Design the folding arm that carries one motor of a small quadcopter. Origin on the hinge axis, x along the arm, z = 0 on its top face.

- Hinge: a fixed post, 7.0 mm across at the top and 7.1 at the foot, standing on an ear at z = −5.05.
- Stops: body walls 5.0 mm from the hinge axis. They face the arm at 212° from +x when open and at 85.6° when folded, 117° later.
- Motor axis at (67.6, −5.3). Three M1.6 screws at 0, 120 and 240° and two 1.8 mm locating holes at ±60°, all on an 11 mm circle. The holes run through the 1.1 mm floor of a 21.6 mm cup into the motor's 1.8 mm base. The shaft, with a 3 mm clip, reaches down to z = −1.0.
- A detent plunger, 3 × 3 mm with a 4 mm head 8.5 to 9.5 mm out, and a 3 mm spring ending 15.5 mm out lie at −5° to x, at z = −3.4. The plunger moves 0.8 mm toward the hinge and 0.6 mm away from it. The spring pushes with 16 N.
- Three 0.7 mm wires leave the motor 5.2 mm from its axis, on the hinge's side, and leave the arm at (−1.1, −7.7), z = −4.4. The arm stores the 12 mm that folding draws out.
- Covers close the underside at z = −5 and, up to x = 34.6, the root's top from z = −1.4. The lower cover carries the landing leg. Thread-forming 1.4 mm screws hold it at (53, −5.3), (71.2, 0.9) and (71.2, −11.5); a fourth, at (24, −5.3), goes into a 3 mm boss of the root's cover, which passes through the arm.
- Loads: 5 N upward at x = 74 in a hard landing, 0.7 N of thrust, 10 N·mm of rotor torque.
- 200,000 a year.

The arm is a light beam that also houses wires and a detent, so I make it a channel open downward. It moulds in ABS with all its pockets facing one way, and the cover closes it.

The walls are 1.15 mm, and up to 1.8 mm round the detent; the beam is 5 mm deep, widening from 9.6 to 11.8 mm at the motor. Left solid, two places would be far thicker and would sink: the bar between the detent and the face that stops the folded arm, 3.4 mm, and the roof beside the hub, from x = 2 to 7, 2.55 mm. So the bar has a groove from below, up to z = −2.55, 1.1 mm wide but only 0.6 mm beside the pocket of the plunger's head, where the bar is 2.9 mm. The roof is cored up to z = −1.15, from x = 3.35 on, clear of the hub, and 1.15 mm inside the beam's sides, so that the core does not break out at the step down to the root's top. Where the beam leaves the root, at x = 35, a hard landing gives 5 N × 39 mm = 195 N·mm on a section modulus of about 13 mm³, or 15 MPa. The hinge end, where the moment is greatest, is to be tested.

The bore is 7.2 to 7.3 mm with the post's own taper, which keeps about 0.2 mm of play at every height. The root widens into two flat faces tangent to a circle of 5 mm radius about the hinge; these meet the body walls. The plunger's pocket has 0.1 mm a side, and its ends limit the head's travel. Two 1.68 mm dowels, 2.4 mm high, locate cup and motor together. A notch beside the hub lets the wires out.

The model, in build123d:

```python
"""Arm A. The functions draw its mirror image, arm B, with the motor at y = +5.3; the last step mirrors it to y = -5.3."""

import functools
import math
from build123d import *

DRAFT = 1.0
LEAD_IN = 0.4
SWEEP = 32
REACH, OFFSET = 67.6, 5.3  # the motor's axis from the pivot
ARM_DEPTH, ARM_WALL, BEAM_ROOT, BEAM_POD, POD_D = 5, 1.15, 9.6, 11.8, 21.2
HUB_R, FLANK_ANGLE = 5, 4.4
ROOT_SEAM = -1.4
COVER_CORNER = 30
COVER_END = 34.6
ROOT_NOSE = [(COVER_END, -0.5), (COVER_END, 11.1), (COVER_CORNER, 13.3), (14, 15.4), (7, 16)]
ROOT_HEEL = 12.9  # the face that stops the open arm
BORE_D = 7.3
DETENT_AIM = 5
PLUNGER_W, PLUNGER_H, PLUNGER_HEAD, PLUNGER_Z, PLUNGER_RANGE = 3, 3, (8.5, 9.5, 4), -3.4, (-0.8, 0.6)  # the head's span and width
PLUNGER_PLAY = 0.1
SPRING_D = 3
SPRING_FITTED = 6
WIRE_Y = 5.9
ARM_SCREWS = [(24, OFFSET), (53, OFFSET)]
ARM_BOSS_Z = -4.2
POD_SCREWS = [(3.6, 6.2), (3.6, -6.2)]
MOUNT_R = 5.5
MOUNT_ANGLES = (0, 120, 240)
LEAD_R = 5.2
DOWEL_ANGLES, DOWEL_HOLE, DOWEL_H = (60, 300), 1.8, 2.4  # two dowels of the pod locate and clock cup and motor
SMALL_PILOT = 1.1
SMALL_BOSS = 3


def slope(degrees):
    return math.tan(math.radians(degrees))


def polar(r, degrees):
    return r * math.cos(math.radians(degrees)), r * math.sin(math.radians(degrees))


def rectangle(x0, y0, x1, y1):
    return [(x0, y0), (x1, y0), (x1, y1), (x0, y1)]


def inset(outline, by):
    """An anticlockwise outline moved inward; by is one distance, or one for each corner."""
    points, moved = [Vector(p[0], p[1]) for p in outline], []
    for k, p in enumerate(points):
        a, b = (p - points[k - 1]).normalized(), (points[(k + 1) % len(points)] - p).normalized()
        step = Vector(-a.Y - b.Y, a.X + b.X) * ((by[k] if isinstance(by, list) else by) / (1 + a.dot(b)))
        moved.append((p.X + step.X, p.Y + step.Y))
    return moved


def ring(outline, z, corner=0):
    """The edges of an outline at one height, or at one for each corner, with its corners rounded from that far back."""
    points, arcs = [Vector(p[0], p[1], z[k] if isinstance(z, list) else z) for k, p in enumerate(outline)], []
    for k, p in enumerate(points):
        a, b = p - points[k - 1], points[(k + 1) % len(points)] - p
        back = min(corner[k] if isinstance(corner, list) else corner, 0.48 * a.length, 0.48 * b.length)
        arcs.append((p - a.normalized() * back, p, p + b.normalized() * back, back))
    edges = []
    for (start, p, end, back), after in zip(arcs, arcs[1:] + arcs[:1]):
        edges += [Edge.make_bezier(start, p, end)] * bool(back) + [Edge.make_line(end, after[0])]
    return edges


def skin(*levels, corner=0):
    """A faceted solid through levels (outline, height) of as many corners each; the first and the last are flat."""
    rings = [ring(outline, z, corner) for outline, z in levels]
    faces = [Face(Wire(rings[0])), Face(Wire(rings[-1]))]
    for lower, upper in zip(rings, rings[1:]):
        for a, b in zip(lower, upper):
            p, q, r, t = a @ 0, a @ 1, b @ 1, b @ 0
            flat = a.geom_type == GeomType.LINE and abs((q - p).cross(t - p).normalized().dot(r - p)) < 1e-8
            faces.append(Face(Wire.make_polygon([p, q, r, t])) if flat else Face.make_surface_from_curves(a, b))
    return Solid(Shell(faces)).fix()


def prism(outline, z0, z1, draft=0, corner=0):
    """The outline at z0, narrowing toward z1 by the draft."""
    if not draft:
        return Solid.extrude(Face(Wire(ring(outline, z0, corner))), (0, 0, z1 - z0))
    return skin((outline, z0), (inset(outline, abs(z1 - z0) * slope(draft)), z1), corner=corner)


def peg(d, z0, z1, draft=0.5):
    """A boss or core pin: d across at its tip z0, growing toward its root z1."""
    plane, length = Plane((0, 0, z0), z_dir=(0, 0, z1 - z0)), abs(z1 - z0)
    return Solid.make_cone(d / 2, d / 2 + length * slope(draft), length, plane) if draft else Solid.make_cylinder(d / 2, length, plane)


def dowel(d, z0, z1, lead=LEAD_IN):
    """A boss as peg gives it, with a lead-in chamfer at its tip z0."""
    z = z0 + math.copysign(lead, z1 - z0)
    return peg(d - 2 * lead, z0, z, 45) + peg(d, z, z1)


def mouth(d, z, inward, lead=LEAD_IN):
    """The lead-in of a hole of that diameter, which opens at z and runs up (1) or down (-1)."""
    return peg(d - 0.2, z + inward * (lead + 0.1), z - inward * 0.1, 45)


def rib(x0, y0, x1, y1, z0, z1):
    """A rib of that plan at its tip z0, growing toward its root z1."""
    return prism(rectangle(x0, y0, x1, y1), z0, z1, -0.6)


def along(profile, y0, y1):
    """A profile (x, z) carried along y, across the arm."""
    return Solid.extrude(Face(Wire.make_polygon([(x, y0, z) for x, z in profile])), (0, y1 - y0, 0))


def placed(shape, places):
    return [Pos(*place) * shape for place in places]


def root_outline():
    """The arm's root: the flank that stops it folded, the nose, and the heel that stops it open; two corners round off to the hub."""
    first, last = 180 - SWEEP, 270 + FLANK_ANGLE
    step = (last - first) / 4
    heel = Vector(*polar(HUB_R, first)) + Vector(*polar(ROOT_HEEL, first - 90))
    flank = (COVER_CORNER, COVER_CORNER * slope(FLANK_ANGLE) - HUB_R / math.cos(math.radians(FLANK_ANGLE)))
    return [flank, *ROOT_NOSE, (heel.X, heel.Y), *(polar(HUB_R / math.cos(math.radians(step)), first + k * step) for k in (1, 3))]


ROOT_ROUNDS = [0, 0, 0, 0, 0, 0, 0, 3, 3]


def beam_outline(start):
    right = [(start, BEAM_ROOT), (COVER_END, BEAM_ROOT), (REACH - 9, BEAM_POD), (REACH - 3, BEAM_POD)]
    return [(x, OFFSET - w / 2) for x, w in right] + [(x, OFFSET + w / 2) for x, w in right[::-1]]


def arm_room(wall):
    with BuildPart() as room:
        add(prism(inset(beam_outline(2.2), wall), -ARM_DEPTH - 1, -wall, DRAFT))  # it cores the roof up to the hub
        add(prism(inset(root_outline(), wall), -ARM_DEPTH - 1, ROOT_SEAM - wall, DRAFT, ROOT_ROUNDS))
        with Locations((REACH, OFFSET)):
            add(peg(POD_D - 0.2 - 2 * wall, -wall, -ARM_DEPTH - 1, DRAFT))
    return room.part


def dowels():
    return [polar(MOUNT_R, a) for a in DOWEL_ANGLES]


def motor_holes(z0, z1):
    """Screw holes, the way for the leads and room for the shaft's clip, about the motor's axis."""
    with BuildPart() as holes:
        with BuildSketch(Plane.XY.offset(z0)):
            Circle(3)
            with Locations(*(polar(MOUNT_R, a) for a in MOUNT_ANGLES)):
                Circle(0.9)
            with Locations((-LEAD_R + 0.4, 0)):
                SlotOverall(7, 2.8)
        extrude(amount=z1 - z0)
    return holes.part


def detent_channel():
    """Along the plunger's line: its guide, the pocket whose ends stop its head, and the spring's room with a ramp at its end. The undercover closes it."""
    (front, back, head), (out, lift), end = PLUNGER_HEAD, PLUNGER_RANGE, PLUNGER_HEAD[1] + SPRING_FITTED
    steps = [(2, front + out, PLUNGER_W), (front + out, back + lift, head), (back + lift, end, SPRING_D)]
    right = [(x, -width / 2 - PLUNGER_PLAY) for x0, x1, width in steps for x in (x0, x1)]
    ramp = along([(end - 1, -ARM_DEPTH - 1), (end + 0.7, -ARM_DEPTH - 1), (end, 0.7 - ARM_DEPTH), (end - 1, 0.7 - ARM_DEPTH)], right[-1][1], -right[-1][1])
    return prism(right + [(x, -y) for x, y in right[::-1]], -ARM_DEPTH - 1, PLUNGER_Z + PLUNGER_H / 2 + PLUNGER_PLAY) + ramp


def detent_roof(grow, top):
    """The hump over the detent, under the root cover."""
    half, end = PLUNGER_HEAD[2] / 2 + 1.1 + grow, PLUNGER_HEAD[1] + SPRING_FITTED + 1.3 + grow
    return Rot(0, 0, DETENT_AIM) * prism(rectangle(2, -half, end, half), ROOT_SEAM - 0.5, top)


@functools.cache
def make_arm_b():
    aim, end = Rot(0, 0, DETENT_AIM), PLUNGER_HEAD[1] + SPRING_FITTED + 1.5
    with BuildPart() as arm:
        beam = beam_outline(2)
        add(skin((beam, -ARM_DEPTH), (inset(beam, 0.08), -0.4), (inset(beam, 0.45), 0)))
        add(prism(root_outline(), -ARM_DEPTH, ROOT_SEAM, DRAFT, ROOT_ROUNDS))
        with Locations((REACH, OFFSET)):
            add(peg(POD_D - 0.2, 0, -ARM_DEPTH, DRAFT))
        add(detent_roof(0, -0.6))
        # Toward the flank the walls leave a groove, narrower beside the plunger's head, so that the bar there does not sink
        flank_side = [(1, -2.75), (6.7, -2.75), (6.7, -3.25), (11.1, -3.25), (11.1, -2.75), (end - 1.2, -2.75), (end - 1.2, -7), (end, -7)]
        detent_walls = aim * prism([*flank_side, (end, 2.7), (12, 2.7), (11, 3.2), (1, 3.2)], -ARM_DEPTH - 1.5, 0, -0.6)
        add(arm_room(ARM_WALL) - detent_walls, mode=Mode.SUBTRACT)
        add([peg(2 * HUB_R - 0.5, 0, -2), peg(2 * HUB_R - 0.5, -ARM_DEPTH, -1.7)])
        add([peg(BORE_D - 0.1, 0.5, -ARM_DEPTH - 0.5), mouth(BORE_D, -ARM_DEPTH, 1, 0.3), aim * detent_channel(), lead_notch()], mode=Mode.SUBTRACT)
        with Locations(ARM_SCREWS[0]):
            add(peg(SMALL_BOSS + 0.3, -2, 1, 0), mode=Mode.SUBTRACT)
        with Locations(ARM_SCREWS[1]):
            add(peg(SMALL_BOSS, ARM_BOSS_Z, -0.5))
            add(peg(SMALL_PILOT, -0.8, ARM_BOSS_Z), mode=Mode.SUBTRACT)
        for x, y in POD_SCREWS:  # bosses beside the leg, each with a web to the pod's wall
            with Locations(Location((REACH + x, OFFSET + y), math.degrees(math.atan2(y, x)))):
                add([peg(SMALL_BOSS, -ARM_DEPTH, -0.5), rib(0, -0.9, 2.6, 0.9, -ARM_DEPTH, -0.5)])
                add(peg(SMALL_PILOT, -1.4, -ARM_DEPTH), mode=Mode.SUBTRACT)
        with Locations((REACH, OFFSET)):
            add(motor_holes(-2, 1), mode=Mode.SUBTRACT)
            add(placed(dowel(DOWEL_HOLE - 0.12, DOWEL_H, -0.5, 0.3), dowels()))
    return arm.part


def lead_notch():
    """The gap in the heel's wall, next to the hub, where the motor leads leave the arm."""
    return Rot(0, 0, -SWEEP) * prism(rectangle(-HUB_R - 1, WIRE_Y - 1.6, -2.8, WIRE_Y + 2.3), -ARM_DEPTH - 1, ROOT_SEAM - ARM_WALL, 0.6)


with BuildPart() as arm:
    add(mirror(make_arm_b(), Plane.XZ, mode=Mode.PRIVATE))

result = arm.part
```
